A valve rod 4.92 mm thick hangs down into a moving plate and ends in a steel washer, 9 mm across, held by a small screw from below; this part rides in the plate and must catch the washer when the plate has fallen 7 mm from its middle position, then pull with about 40 N. From the plate's underside, the washer's upper face is at 14 mm in mid-stroke. The plate is 8 mm thick, with a 15 mm hole and a recess 18.5 mm wide and 2 mm deep underneath; a coil spring of 18 mm bore stands round the hole on top, and at the top of the stroke a fixed guide comes down to 24 mm. It works in dry air without grease, at up to 100 °C; 400 a year.

Steel lands on this part dry, and metal on metal would shed particles, so it is turned from PEEK.

It is a cup, open below. The washer lies at 14 mm and the plate must fall 7 mm to reach it, so the underside of the lip is at 21 mm; with a 2 mm lip the sleeve is 23 mm high and clears the fixed guide by 1 mm. The lip's 6 mm hole leaves the rod about 0.5 mm all round. On the ring between 6 and 9 mm, 40 N presses with about 1 MPa.

The bore is 11 mm, wide enough for the washer and for fitting its screw from below. That leaves 2 mm of wall inside 15 mm, which stands free within the spring. The outside is 0.09 mm over the hole for a press fit. PEEK relaxes when warm, so the pull doesn't rely on the fit: a flange 18 mm across and 2 mm thick bears in the plate's recess.

CAD program (build123d, mm):

```python
"""Pull sleeve."""

from build123d import *

EDGE = 0.5
PULL_D = 15
PULL_H = 23
PULL_BORE = 11
PULL_HOLE = 6
PULL_FLANGE = 18
LIP = 2
PRESS = 0.09
UP = (Align.CENTER, Align.CENTER, Align.MIN)


def rims(part, d):
    """The round edges of one diameter, lowest first."""
    return part.edges().filter_by(GeomType.CIRCLE).filter_by(lambda e: abs(2 * e.radius - d) < 0.001).sort_by(Axis.Z)


FLIP = Rot(180, 0, 0)

with BuildPart() as sleeve:
    Cylinder((PULL_D + PRESS) / 2, PULL_H, align=UP)
    Cylinder(PULL_FLANGE / 2, LIP, align=UP)
    chamfer(rims(sleeve, PULL_D + PRESS)[-1], EDGE)
    with Locations(FLIP):
        CounterBoreHole(PULL_HOLE / 2, PULL_BORE / 2, PULL_H - LIP)

result = sleeve.part
```
